The belly is the lower shell of a 25 g folding quadcopter. It carries the arms and electrics. Sizes in mm; z from the ground, origin at the centre, nose toward -y.

- Arms: 3.2 bores at (±16.8, ±19.5), filling z 17.3 to 20.9, bars 4.6 wide. Open, they point 22° toward their own end; front ones fold 96°, rear ones 112°.
- Frame above: flat at z = 21, with 3.2 sockets over the pivots up to z = 21.5, then 1.6 holes and screw seats at z = 22.8. Behind each pivot a sprung leaf, 3.4 wide, hangs from it into the shoulder, down to z = 17.35. It clicks over ridges on the arm's eye, which reach 3.45 from the pivot, and its back then swings out to 4.5. A second board, with the switch and the charge socket, hangs under the frame, its underside at z = 20.4.
- Canopy: sits on the shell's arched rim, 0.1 proud of it, with a 0.5 edge round the nose wall, 0.1 clear of it. Its two snap loops hang inside the flanks at y = -3, down to z = 18.1.
- Two 0.5 leads enter from each arm.
- Cell: 17 x 27 x 6.5, centred at y = 2.5, on foam tape 12 wide and 0.5 thick; it warms in use.
- Board: 19.6 wide, underside at z = 17.2, 1.6 holes at (±6.6, -14.1).
- Camera: 7 square, 5.6 barrel, looking 27.5° down through the nose at y = -28.2, z = 13.6, with a 9.5 trim ring round it.
- Load: 10 N sideways on an open arm, 15.3 from its pivot.
- Openings: charge socket at the tail, 4.25 wide, z 16.9 to 20.4; switch knob at +x, y 5.1 to 7.9, z 19.2 to 20.2.
- 300,000 a year.

One shell has to hold the cell, board and camera and stop four arms, so it is a single PA6 injection moulding with 0.7 mm walls.

**Pivots.** A 3.0 mm boss stands in each shoulder from z = 17.2 to 21.5. The frame lands on its end, which leaves the arm 0.1 mm free above and below. A 1.1 mm pilot hole takes a 1.4 mm tapping screw. When the frame's leaf swings out, its corner comes to x = 16.8 - 4.5 cos 22° - 1.7 sin 22° = 11.99, only 0.04 mm from the slot's inner wall at x = 11.95. Moulding scatter can use that up, so the wall, about 1.4 mm thick there, must be cut back by 0.2 mm behind the leaf.

**Stops.** The two flanks of each shoulder's mouth stop the arm. The load is 10 x 15.3 = 153 N·mm, or about 46 N on the 0.9 mm wall, 3.3 mm from the pivot. That needs a test. Ribs behind the shoulders carry the push to the floor.

**Inside.** The inner ribs stand 17.8 mm apart and flank the cell. Their ledges carry the board at z = 17.2, with two posts for its screws. A 1.4 mm port behind each pivot lets the leads slide in. Slots in the floor let air past the cell.

**Nose.** The wall thickens behind the lens recess, and two ribs 7.2 mm apart square up the camera. Only this recess needs a slide.

The model, in CadQuery:

```python
"""Belly."""

import math
import cadquery as cq

PIVOT_X, PIVOT_Y = 16.8, 19.5
SWEEP = 22  # an open arm points so far toward its own end of the body
FRONT_FOLD, REAR_FOLD = 96, 112  # the rear arms lie along the flank, the front ones outside them
CORNERS = {
    "front left": (1, -1, 1, 38),
    "front right": (-1, -1, -1, 151),
    "rear left": (1, 1, -1, 161),
    "rear right": (-1, 1, 1, 25),
}
WALL = 0.7
DRAFT = 1
ROWS = [
    (-33, 7.1, 20.5, 9.1, 17.3, 7.5),
    (-22, 8.7, 25.8, 11.4, 19.8, 9.8),
    (-11, 9.5, 28.4, 12.1, 20.7, 10.6),
    (0, 9.7, 29.2, 12.3, 20.8, 10.8),
    (11, 9.5, 28.6, 12.1, 20.6, 10.6),
    (22, 8.6, 26.2, 11.2, 19.6, 9.8),
    (33, 7.0, 21.8, 9.3, 17.7, 7.6),
]
CROWN = 0.7
FLOOR_Z = 8.1
OVERHANG = 0.1  # of the canopy's rim over the belly
END_RADIUS = 90  # nose and tail bulge a little in plan
NOSE_Y, LENS_Z, NOSE_LEAN = -28.2, 13.6, 27.5
TAIL_Y = 29.9
TAIL_Z = 18.3
TAIL_LEAN = 26
NOSE_LIP = 0.6  # the canopy's edge over the nose face
VENT_LENGTH, VENT_WIDTH = 5.4, 1.2
END_VENT_X, END_VENT_Y = (-7.2, -4.8, -2.4, 0, 2.4, 4.8, 7.2), (-19, 20.5)  # in the floor beyond the cell
SIDE_VENT_X, SIDE_VENT_Y, SIDE_VENT_LENGTH = (-7.9, 7.9), (-4.8, -2.4, 0, 2.4, 4.8), 3.4  # air for the cell's flanks and the WiFi board
CHEEK_RADIUS, CHEEK_SWEEP, CHEEK_FLARE = 4.5, 30, 4  # its flanks open by the flare toward the body
CHEEK_ROOT, SLOT_ROOT, SLOT_WALL = 9.3, 11.95, 0.9
PORT_WIDTH, PORT_SILL = 1.4, 18.8  # the motor leads slide through it into the belly
PORT_START, PORT_END = 3.6, 7.7  # behind the pivot: from inside the arm's slot right through the wall
CHEEK_BOTTOM = 15.6
SLOT_Z = 17.2
SEAM_Z = 21.0
LOWER_ROUND = 1.3
BRACES, BRACE_THICK = ((8.9, 10.6, 18.6), (8.0, 21.3, 19.4)), 0.8  # inner edge, y and top of the ribs behind a shoulder
BOSS_D, BOSS_TOP = 3.0, 21.5
SCREW_D = 1.4
PILOT_D = 1.1
PIVOT_SCREW = 5
SEAT_Z = 22.8
BEAM_Y = 15.3
POST_D = 3.0
BAR_WIDTH = 4.6
HUB_D = 4.5
DISH_D, BEAD_WIDTH, RING_LAND = 11.8, 0.55, 0.3
RING_D = 9.5
RING_FRONT = 0.45
RING_SEAT = 1.7
BARREL_D = 5.6
CAMERA_SIZE = 7
PAD_DEPTH = 2.4
SEAT_FLARE, PAD_SLOPE = 30, 24  # the dish clears a level slide, and the pad behind it the core
CELL_LENGTH = 27
CELL_HEIGHT = 6.5
CELL_Y = 2.5
CELL_PLAY, CELL_RIB, CELL_AIR = 0.4, 2.5, 1.4  # room at each end, the height of the end ribs, and air above it
TAPE_WIDTH = 12
TAPE_THICK = 0.5
BOARD_THICK = 0.6
WIFI_WIDTH = 19.6
WIFI_POST_X, WIFI_POST_Y, POST_CORE_D, POST_CORE_Z = 6.6, -14.1, 1.7, 12.6
SWITCH_X = 10.5
SWITCH_Y = 6.5
SWITCH_WINDOW, SWITCH_SILL = 6.4, 18.2
CHARGE_MOUTH_Y = 29.3
CHARGE_WIDTH = 4.25
CHARGE_HEIGHT = 3.5
LEAD_D = 0.5
DECK_Z = FLOOR_Z + WALL
CELL_Z = DECK_Z + TAPE_THICK
WIFI_Z = CELL_Z + CELL_HEIGHT + CELL_AIR
BOARD_Z = SEAM_Z - BOARD_THICK
WRAP_RADIUS = HUB_D / 2 + LEAD_D / 2 + 0.05  # of the motor leads round the hub
WIFI_POSTS = [(side * WIFI_POST_X, WIFI_POST_Y) for side in (-1, 1)]


def tan(degrees):
    return math.tan(math.radians(degrees))


def polar(radius, degrees):
    return cq.Vector(radius * math.cos(math.radians(degrees)), radius * math.sin(math.radians(degrees)), 0)


def leaning(y, z, lean, way):
    """The plane of an end face that looks along way * y and down by lean; its y runs up the face."""
    return cq.Plane(origin=(0, y, z), xDir=(-way, 0, 0), normal=(0, way, -tan(lean)))


NOSE = leaning(NOSE_Y, LENS_Z, NOSE_LEAN, -1)
TAIL = leaning(TAIL_Y, TAIL_Z, TAIL_LEAN, 1)


def behind(face, depth=0.0):
    """All that lies more than depth behind a bulging end face."""
    axis = cq.Plane(origin=face.origin - face.zDir * END_RADIUS, xDir=face.xDir, normal=face.yDir)
    return cq.Workplane(axis).circle(END_RADIUS - depth).extrude(80, both=True)


def under_rim():
    """All that lies under the arched seam between canopy and belly."""
    seam = [(y, z) for y, _, _, _, z, _ in ROWS]
    return (
        cq.Workplane("YZ")
        .spline(seam)
        .lineTo(80, seam[-1][1])
        .lineTo(80, -40)
        .lineTo(-80, -40)
        .lineTo(-80, seam[0][1])
        .close()
        .extrude(80, both=True)
    )


def hood(inset=0.0, skirt=0.5):
    """The canopy's form, inset under its outside: a crowned back between two creases, and full flanks."""
    sections = []
    for k, (y, crease_x, crease_z, rim_x, rim_z, _) in enumerate(ROWS):
        before, after = ROWS[max(k - 1, 0)], ROWS[min(k + 1, len(ROWS) - 1)]
        drop = inset * math.hypot(1, (after[2] - before[2]) / (after[0] - before[0]))
        rise = crease_z - rim_z
        crease = (crease_x - 0.5 * inset, crease_z - 0.95 * drop)
        knee = (rim_x - inset - rise * tan(2), rim_z + (0.3 + 0.038 * rise) * rise - 0.45 * drop)
        rim = (rim_x - inset, rim_z - skirt)
        flank = [rim, knee, crease]
        sections.append(
            cq.Workplane("XZ", origin=(0, y, 0))
            .bezier(flank)
            .threePointArc((0, crease_z + CROWN - drop), (-crease[0], crease[1]))
            .bezier([(-x, z) for x, z in reversed(flank)])
            .close()
            .val()
        )
    return cq.Workplane(obj=cq.Solid.makeLoft(sections))


def tub(inset=0.0, coaming=0.5):
    """The belly's form, inset under its outside: a flat floor, and flanks that swell toward the rim."""
    sections = []
    for y, _, _, rim_x, rim_z, floor_x in ROWS:
        rise = rim_z - FLOOR_Z
        rim = (rim_x - OVERHANG - inset, rim_z + coaming)
        knee = (rim[0] - 0.6 * rise * tan(2), rim_z - 0.6 * rise)
        chine = (floor_x - 0.8 * inset, FLOOR_Z + inset)
        flank = [chine, knee, rim]
        sections.append(
            cq.Workplane("XZ", origin=(0, y, 0))
            .bezier(flank)
            .lineTo(-rim[0], rim[1])
            .bezier([(-x, z) for x, z in reversed(flank)])
            .close()
            .val()
        )
    return cq.Workplane(obj=cq.Solid.makeLoft(sections))


def flared(outline, height, angle):
    """Prisms on the outline's wires, with sharp corners, that widen by the angle toward their far end."""
    rise = cq.Location(outline.plane.zDir * height)
    solids = []
    for wire in outline.vals():
        end = wire.offset2D(abs(height) * tan(angle), "intersection")[0].moved(rise)
        solids.append(cq.Solid.makeLoft([wire, end], True))
    return cq.Workplane().newObject(solids)


def cheek_outline(inset, root, z):
    """Plan of the rear left shoulder: round about the pivot, and widening to the body at x = root."""
    pivot, radius = cq.Vector(PIVOT_X, PIVOT_Y, 0), CHEEK_RADIUS - inset
    outer_way, inner_way = CHEEK_SWEEP - CHEEK_FLARE, CHEEK_SWEEP + CHEEK_FLARE
    outer, inner = pivot + polar(radius, outer_way + 90), pivot + polar(radius, inner_way - 90)
    return (
        cq.Workplane("XY", origin=(0, 0, z))
        .moveTo(inner.x, inner.y)
        .threePointArc(pivot + polar(radius, CHEEK_SWEEP), outer)
        .lineTo(root, outer.y - (outer.x - root) * tan(outer_way))
        .lineTo(root, inner.y - (inner.x - root) * tan(inner_way))
        .close()
    )


def at_corner(shape, side, end):
    """A rear left feature, mirrored to another corner."""
    shape = shape.mirror("YZ") if side < 0 else shape
    return shape.mirror("XZ") if end < 0 else shape


def lower_cheek():
    cheek = flared(cheek_outline(0, CHEEK_ROOT, SEAM_Z), CHEEK_BOTTOM - SEAM_Z, -DRAFT)
    return cheek.faces("<Z").edges("not <X").fillet(LOWER_ROUND)


def behind_pivot(z):
    """At the rear left pivot: x points away from the open arm, y toward the side that it folds to."""
    return cq.Plane(origin=(PIVOT_X, PIVOT_Y, z), xDir=polar(1, SWEEP + 180), normal=(0, 0, 1))


def arm_slot(side, end):
    """The room of an arm in its shoulder; the two flanks of its mouth are the open and the folded stop."""
    fold = FRONT_FOLD if end < 0 else REAR_FOLD
    pivot, half, shut = cq.Vector(PIVOT_X, PIVOT_Y, 0), BAR_WIDTH / 2, SWEEP - fold
    slot = flared(cheek_outline(SLOT_WALL, SLOT_ROOT, SLOT_Z), 6, DRAFT)
    port = (
        cq.Workplane(behind_pivot(PORT_SILL))
        .moveTo((PORT_START + PORT_END) / 2, -WRAP_RADIUS + 0.1)
        .rect(PORT_END - PORT_START, PORT_WIDTH)
    )
    open_stop, shut_stop = pivot + polar(half, SWEEP + 90), pivot + polar(half, shut - 90)
    mouth = (
        cq.Workplane("XY", origin=(0, 0, SLOT_Z))
        .polyline([shut_stop, shut_stop + polar(9, shut), pivot + polar(11, SWEEP - fold / 2), open_stop + polar(9, SWEEP), open_stop])
        .close()
    )
    slot = slot.union(flared(port, 4, 2)).union(flared(mouth, 6, DRAFT / 2))
    return at_corner(slot, side, end)


def switch_notch():
    window = cq.Workplane("XY", origin=(0, 0, SWITCH_SILL)).moveTo(SWITCH_X + 1, SWITCH_Y).rect(4, SWITCH_WINDOW)
    return flared(window, 4, 3)


def charge_notch():
    """The opening round the charge socket, half in the belly's tail and half in the canopy's."""
    return (
        cq.Workplane("XY")
        .box(CHARGE_WIDTH + 0.45, 4, CHARGE_HEIGHT + 0.4)
        .translate((0, CHARGE_MOUTH_Y, BOARD_Z - CHARGE_HEIGHT / 2))
    )


def turned(*points):
    """A solid of revolution about z from its (radius, z) outline."""
    return cq.Workplane("XZ").polyline(list(points)).close().revolve(360, (0, 0, 0), (0, 1, 0)).val()


def lens_dish():
    """The recess in the nose, along the lens's axis: a groove, a bead, the ring's conical seat and the barrel's hole."""
    rim, seat, hole, flare = DISH_D / 2, RING_D / 2 + 0.05, BARREL_D / 2 + 0.05, tan(SEAT_FLARE)
    lip = RING_FRONT + RING_LAND
    return turned(
        (0, 0.1), (rim + 0.1, 0.1), (rim - 0.3, -0.5), (rim - BEAD_WIDTH, -0.25), (seat + 0.3, -0.3), (seat, -lip),
        (seat - (RING_SEAT - lip) * flare, -RING_SEAT), (hole + (PAD_DEPTH - RING_SEAT) * flare, -RING_SEAT),
        (hole - 0.1 * flare, -PAD_DEPTH - 0.1), (0, -PAD_DEPTH - 0.1),
    ).moved(cq.Location(NOSE))


nose_wall = hood(NOSE_LIP, 1.2).cut(behind(NOSE, WALL)).intersect(behind(NOSE))
room = tub(WALL, 3).intersect(behind(NOSE, WALL)).intersect(behind(TAIL, WALL))

# The wall follows the lens dish inward, and two ribs clock the camera
flat = CAMERA_SIZE * 0.6
cone = turned((0, -PAD_DEPTH), (flat, -PAD_DEPTH), (flat + (PAD_DEPTH - 0.6) / tan(PAD_SLOPE), -0.6), (0, -0.6))
camera_ribs = (
    cq.Workplane(NOSE)
    .workplane(offset=-0.6)
    .pushPoints([(side * (CAMERA_SIZE / 2 + 0.1 + WALL / 2), -3) for side in (-1, 1)])
    .rect(WALL, 11)
)
pad = (
    cq.Workplane(obj=cone.moved(cq.Location(NOSE)))
    .union(flared(camera_ribs, -PAD_DEPTH - 0.6, -DRAFT))
    .intersect(tub(WALL / 2, 3))
)

# Two ribs behind each shoulder take an arm's push to the floor; the inner ones flank the cell
braces = cq.Workplane("XY", origin=(0, 0, DECK_Z))
for x, y, top in BRACES:
    braces = (
        braces.pushPoints([(side * (x + 2), end * y) for side, end, _, _ in CORNERS.values()])
        .rect(4, BRACE_THICK)
        .extrude(top - DECK_Z, taper=0.55)
    )
# A ledge on each inner rib carries the WiFi board clear of the cell, with a lead-in for both
bay, edge = BRACES[0][0], WIFI_WIDTH / 2 + 0.15
half = [(bay, WIFI_Z - 0.8), (bay + 0.3, WIFI_Z), (edge, WIFI_Z), (edge + 0.3, SEAM_Z)]
ledges = cq.Workplane("XZ").polyline(half + [(-x, z) for x, z in reversed(half)]).close().extrude(BEAM_Y, both=True)
braces = braces.cut(ledges).intersect(tub(WALL / 2, 3))

belly = tub().intersect(under_rim()).intersect(behind(NOSE)).intersect(behind(TAIL))
cheek = lower_cheek()
for side, end, _, _ in CORNERS.values():
    belly = belly.union(at_corner(cheek, side, end))
belly = belly.cut(room).union(nose_wall).union(pad).union(braces).cut(lens_dish())
for side, end, _, _ in CORNERS.values():
    belly = belly.cut(arm_slot(side, end))
belly = belly.cut(switch_notch()).cut(charge_notch())

# Pivot bosses with their pilot holes
boss, tip = BOSS_D / 2, SEAT_Z - PIVOT_SCREW
pivot_boss = turned(
    (0, SLOT_Z), (boss + 0.25, SLOT_Z), (boss + 0.02, SLOT_Z + 0.25), (boss - 0.02, BOSS_TOP - 0.3), (boss - 0.3, BOSS_TOP), (0, BOSS_TOP),
)
pilot = turned(
    (0, tip - 0.7), (PILOT_D / 2, tip - 0.7), (PILOT_D / 2, BOSS_TOP - 0.25), (SCREW_D / 2 + 0.05, BOSS_TOP), (0, BOSS_TOP),
)
for side, end, _, _ in CORNERS.values():
    place = cq.Location((side * PIVOT_X, end * PIVOT_Y, 0))
    belly = belly.union(pivot_boss.moved(place)).cut(pilot.moved(place))

# Ribs at the cell's two ends, each with a lead-in
for end in (-1, 1):
    face, top = CELL_Y + end * (CELL_LENGTH / 2 + CELL_PLAY), DECK_Z + CELL_RIB
    profile = [(0, DECK_Z), (0.8, DECK_Z), (0.75, top), (0.35, top), (0.04, top - 0.8)]
    belly = belly.union(
        cq.Workplane("YZ").polyline([(face + end * y, z) for y, z in profile]).close().extrude(TAPE_WIDTH / 2, both=True)
    )

# Two posts for the WiFi board's screws, ahead of the cell and cored from below
post, floor = POST_D / 2 - 0.1, POST_CORE_Z + WALL
wifi_post = turned(
    (0, DECK_Z), (post + 0.1, DECK_Z), (post, WIFI_Z), (SCREW_D / 2 + 0.05, WIFI_Z), (PILOT_D / 2, WIFI_Z - 0.25), (PILOT_D / 2, floor), (0, floor),
)
core = turned((0, FLOOR_Z), (POST_CORE_D / 2, FLOOR_Z), (POST_CORE_D / 2 - 0.08, POST_CORE_Z), (0, POST_CORE_Z))
for x, y in WIFI_POSTS:
    place = cq.Location((x, y, 0))
    belly = belly.union(wifi_post.moved(place)).cut(core.moved(place))

# Vents
vents = (
    cq.Workplane("XY", origin=(0, 0, DECK_Z))
    .pushPoints([(x, y) for x in END_VENT_X for y in END_VENT_Y])
    .slot2D(VENT_LENGTH, VENT_WIDTH, 90)
    .pushPoints([(x, y) for x in SIDE_VENT_X for y in SIDE_VENT_Y])
    .slot2D(SIDE_VENT_LENGTH, VENT_WIDTH)
    .extrude(-2 * WALL)
)
belly = belly.cut(vents)

result = belly
```
